Heights are above ground; sideways sizes are from the rig's middle.
- Rear plate of the welded box that carries three drill booms and the front ends of two side tracks.
- It stands on a floor plate at 1,580 mm. A matching front plate stands 310 mm ahead, joined to it by upright walls, the outermost at 1,535 mm.
- The tracks rest on it at 2,470 mm. They are 550 mm wide and centred at 1,235 mm.
- The centre boom's part of the box is 630 mm wide and closed on top at 2,680 mm.
- Hoses for each side boom cross over the plate between 380 and 690 mm, and need its edge there no higher than 2,150 mm. Those for the centre boom go through it at 2,350 mm, in a band 300 mm wide and 40 mm high.
- Each boom tips the box forward with up to 170 kN·m.
- 12 a year.

Track seats, hose gaps and the tall centre all lie in one plane, so a single flame-cut plate of 50 mm S355 does the whole job. It is 3,100 mm wide and 1,100 mm high.

Between the centre and each track seat the top edge dips to a saddle for the side booms' hoses. It lies at 2,090 mm beside the centre and falls to 2,000 mm further out. A hollow of 150 mm radius leads up from there to the track seat, because a sharp corner would raise the stress. I estimate 170 MPa there with both booms of a side swung out, still to be tested.

The saddle's inner end is rounded too: where it meets the centre, at 315 mm sideways and 2,090 mm high, a sharp inner corner would be a place from which a crack can start, as the booms' load keeps changing. Both corners have a radius of 50 mm. It ends at 365 mm, clear of the hoses, which begin at 380 mm.

The centre hoses have a port of 340 × 80 mm with 35 mm corners. The plates' middles are 360 mm apart, so the centre boom pulls with 170 / 0.36 = 472 kN. Beside the port 290 × 50 mm of steel remains, which gives 33 MPa.

The part in CadQuery (millimetres):

```python
"""Pedestal back."""

import math
import cadquery as cq

ROOT_HALF = 315
TRACK_Z = 2490
TRACK_FLOOR_T = 20
PEDESTAL_X, PEDESTAL_Z, PEDESTAL_T, PEDESTAL_HALF, CENTRE_TOP = -780, 1580, 50, 1550, 2680
SADDLE = (770, 2150, 150), (560, 2090)
SADDLE_R = 50  # where the saddle meets the centre: a crack could start from a sharp corner
PEDESTAL_PORT, PEDESTAL_PORT_Z = (340, 80, 35), 2350  # the centre boom's hoses go in at the back and up through the cap
TRACK_SEAT = TRACK_Z - TRACK_FLOOR_T


def saddle_tangent():
    """Where the line from the saddle's inner corner touches its round hollow."""
    (y, z, r), (corner_y, corner_z) = SADDLE
    dy, dz = corner_y - y, corner_z - z
    angle = math.atan2(dz, dy) + math.acos(r / math.hypot(dy, dz))
    return y + r * math.cos(angle), z + r * math.sin(angle)


saddle_y, saddle_z, saddle_r = SADDLE[0]

pedestal = (
    cq.Workplane("YZ", origin=(PEDESTAL_X, 0, 0))
    .moveTo(0, PEDESTAL_Z)
    .lineTo(PEDESTAL_HALF, PEDESTAL_Z)
    .lineTo(PEDESTAL_HALF, TRACK_SEAT)
    .lineTo(saddle_y + saddle_r, TRACK_SEAT)
    .lineTo(saddle_y + saddle_r, saddle_z)
    .tangentArcPoint(saddle_tangent(), relative=False)
    .lineTo(*SADDLE[1])
    .lineTo(ROOT_HALF + SADDLE_R, SADDLE[1][1])
    .tangentArcPoint((ROOT_HALF, SADDLE[1][1] + SADDLE_R), relative=False)
    .lineTo(ROOT_HALF, CENTRE_TOP)
    .lineTo(0, CENTRE_TOP)
    .close()
    .extrude(PEDESTAL_T)
    .mirror("XZ", union=True)
)

port_w, port_h, port_r = PEDESTAL_PORT
port = (
    cq.Workplane("YZ", origin=(PEDESTAL_X, 0, PEDESTAL_PORT_Z))
    .rect(port_w, port_h)
    .extrude(PEDESTAL_T)
    .edges("|X")
    .fillet(port_r)
)

result = pedestal.cut(port)
```
